The top of each lift cylinder on a stacker's mast is clamped sideways to a welded plate by a U-bolt. The gap between barrel and plate varies from mast to mast. This part fills it, so that tightening does not bend the barrel.

Measured from the barrel's axis:
- Barrel 62 diameter, upright.
- The plate's face is nominally 35 away. The plate reaches 51 to one side and 60 to the other, and is 105 high.
- U-bolt M10, legs 72 apart, passing through 11 mm holes in the plate.
- Clamping force about 25 kN.
- The part must not fall out if the nuts loosen.
- Must be adjustable at assembly with ordinary shop tools.
- 120 a year.

The nominal gap is 35 - 31 = 4, and this is a 6 mm plate that the fitter grinds down to the gap he measures. Grinding only makes it thinner, and a gap wider than 4 is as likely as a narrower one. A 4 mm plate would therefore fail on about half of the cylinders: it would leave a gap, and tightening would bend the barrel. A thickness of 6 leaves 2 to grind off at the nominal gap. A gap wider than 6 would need a thicker plate still. Mild steel grinds easily. It also beds in slightly along the line where the round barrel presses, which spreads the pressure.

Two 11 mm holes, 72 apart, let the U-bolt's legs pass through. The saddle therefore hangs on the bolt even when the nuts are loose.

It measures 96 x 40, which leaves 6.5 of metal outside each hole and stays within the welded plate. The corners are rounded to 4. Laser cutting gives outline and holes in one step, and zinc plating protects the faces that are not ground.

The part in FreeCAD (millimetres):

```python
"""Barrel saddle, drawn flat: y runs up the mast, and z is the thickness. The origin is the truck's, so the barrel's axis lies over x = -135, and the U-bolt at y = 2037.5."""

import FreeCAD as App
import Part
from FreeCAD import Vector

OUTER_X = 520
TIE_Z = (1985, 2090)
KNEE_T = 30
U_BOLT_D, U_BOLT_Z = 10, sum(TIE_Z) / 2
CYLINDER_X = 455
CYLINDER_Y = -135
BARREL_D = 62
SADDLE_SHIM = OUTER_X - KNEE_T - CYLINDER_X - BARREL_D / 2  # the nominal gap
SADDLE_SPARE = 2  # ground off at the nominal gap, and less at a wider one
U_BOLT_R = (BARREL_D + U_BOLT_D) / 2
U_BOLT_Y = [CYLINDER_Y + s * U_BOLT_R for s in (-1, 1)]


def holes(d, points, depth):
    return [Part.makeCylinder(d / 2, depth + 2, Vector(x, y, -1)) for x, y in points]


thickness = SADDLE_SHIM + SADDLE_SPARE
p = Part.makeBox(96, 40, thickness, Vector(CYLINDER_Y - 48, U_BOLT_Z - 20, 0))
p = p.makeFillet(4, [e for e in p.Edges if abs(e.CenterOfMass.z - thickness / 2) < 1e-6])
p = p.cut(holes(11, [(y, U_BOLT_Z) for y in U_BOLT_Y], thickness))

result = p
Part.show(result)
```
